- The second reduction wheel in a servo, turning with a steel pinion that runs on a fixed pin.
- Datum: underside of this wheel's toothed rim, on its axis.
- Below and inside: a fixed plastic bridge, 7 mm across, rises to 3.0 and holds the pin.
- Steel pinion: lower end at 3.1. From there to 5.8 its teeth are cut down to 4.3 mm across; ten teeth, module 0.4, 25 degrees, shift +0.25.
- Driven by a 12-tooth pinion: module 0.3, 20 degrees, shift +0.4, centres 9.0, full teeth from -0.4 to 1.3. Ratio 4:1.
- On that same neighbouring axis, a larger pinion 6.25 across begins at 1.7, and a wheel passes overhead at 6.5.
- 26 N at the teeth and 0.167 N m to the pinion at stall; 1,220 rpm.
- Grease. 50,000 a year.

The teeth have to sit low, beside the bridge, and the pinion starts above it. So the wheel becomes a hat: a 48-tooth rim, 14.76 mm across and 1.3 mm thick, with a hollow crown that rises over the bridge.

The rim stops at 1.3, below the neighbouring pinion. Above that only 5.9 mm of radius is free, and the crown takes 4.9 mm. Its 7.8 mm hollow clears the bridge by 0.4 mm a side and leaves a 1 mm wall. The hollow ends at 3.3, so the pinion's steel end stands 0.2 mm out of it and takes the thrust on the bridge, not the aluminium.

The solid top, 2.5 mm thick, is broached to the pinion's short teeth with a press fit, which gives the 0.167 N m a long grip. Rim and crown are turned from 7075 bar in one holding so that they run true, then the teeth are hobbed 0.06 mm thin and hard anodised.

The model, in CadQuery:

```python
"""Second wheel."""

import math
import cadquery as cq

LEAD_IN = 0.3


class Gear:
    def __init__(self, module, teeth, pressure, shift, backlash):
        self.module = module
        self.teeth = teeth
        self.pressure = pressure
        self.shift = shift
        self.backlash = backlash


PINION_THIN = 0.01  # the wheels are cut thinner still, for their hard anodising; the play at pins and bearings takes up the moulded centres' scatter
FAST, STRONG = (20, 0.4, 0.06), (25, 0.25, 0.05)  # first two and last two stages: pressure angle, shift, and how much thinner the wheel is cut


def stage(module, small, large, pressure, shift, thin):
    return Gear(module, small, pressure, shift, PINION_THIN), Gear(module, large, pressure, -shift, thin)


_, WHEEL_2 = stage(0.3, 12, 48, *FAST)
PINION_2, _ = stage(0.4, 10, 35, *STRONG)
FACE_2 = 1.3
STUB_2 = 4.3
STUB_GRIP = 0.03
PILOT_2 = 3.5
HAT_D, HAT_BORE, HAT_H, HAT_DEPTH = 9.8, 7.8, 5.8, 3.3  # wheel 2 covers the bridge


def tip_d(gear):
    return gear.module * (gear.teeth + 2 + 2 * gear.shift)


def root_d(gear):
    return gear.module * (gear.teeth - 2.5 + 2 * gear.shift)


def polar(radius, degrees):
    return radius * math.cos(math.radians(degrees)), radius * math.sin(math.radians(degrees))


def half_tooth(gear, radius, fatter=0):
    """Half the angle that an involute tooth takes up at a radius, in degrees."""
    pressure, pitch_r = math.radians(gear.pressure), gear.module * gear.teeth / 2
    thickness = gear.module * (math.pi / 2 + 2 * gear.shift * math.tan(pressure)) - gear.backlash + fatter
    roll = math.acos(min(pitch_r * math.cos(pressure) / radius, 1))
    return math.degrees(thickness / 2 / pitch_r + math.tan(pressure) - pressure - math.tan(roll) + roll)


def toothed(gear, outer=None, inner=None, fatter=0):
    """A gear's outline, with a tooth on +x; outer and inner cut its teeth short."""
    tip, root, pitch = (outer or tip_d(gear)) / 2, (inner or root_d(gear)) / 2, 360 / gear.teeth
    flank = [(r, half_tooth(gear, r, fatter)) for r in (root + (tip - root) * k / 4 for k in range(5))]
    outline = cq.Workplane("XY").moveTo(*polar(root, -flank[0][1]))
    for k in range(gear.teeth):
        turn = k * pitch
        rise = [polar(r, turn - a) for r, a in flank]
        fall = [polar(r, turn + a) for r, a in reversed(flank)]
        outline = (
            outline.spline(rise[1:], includeCurrent=True)
            .threePointArc(polar(tip, turn), fall[0])
            .spline(fall[1:], includeCurrent=True)
            .threePointArc(polar(root, turn + pitch / 2), polar(root, turn + pitch - flank[0][1]))
        )
    return outline.close()


def stub_hole(pinion, stub, pilot):
    """The broached hole that grips a pinion's stub teeth."""
    return toothed(pinion, stub - STUB_GRIP, pilot, -STUB_GRIP / 2)


def make_wheel_2():
    hat = cq.Workplane("XY").circle(HAT_D / 2).extrude(HAT_H).faces(">Z").chamfer(LEAD_IN)
    bore = cq.Workplane("XY").circle(HAT_BORE / 2).extrude(HAT_DEPTH)
    return (
        toothed(WHEEL_2)
        .extrude(FACE_2)
        .union(hat)
        .cut(bore)
        .cut(stub_hole(PINION_2, STUB_2, PILOT_2).extrude(HAT_H))
    )


result = make_wheel_2()
```
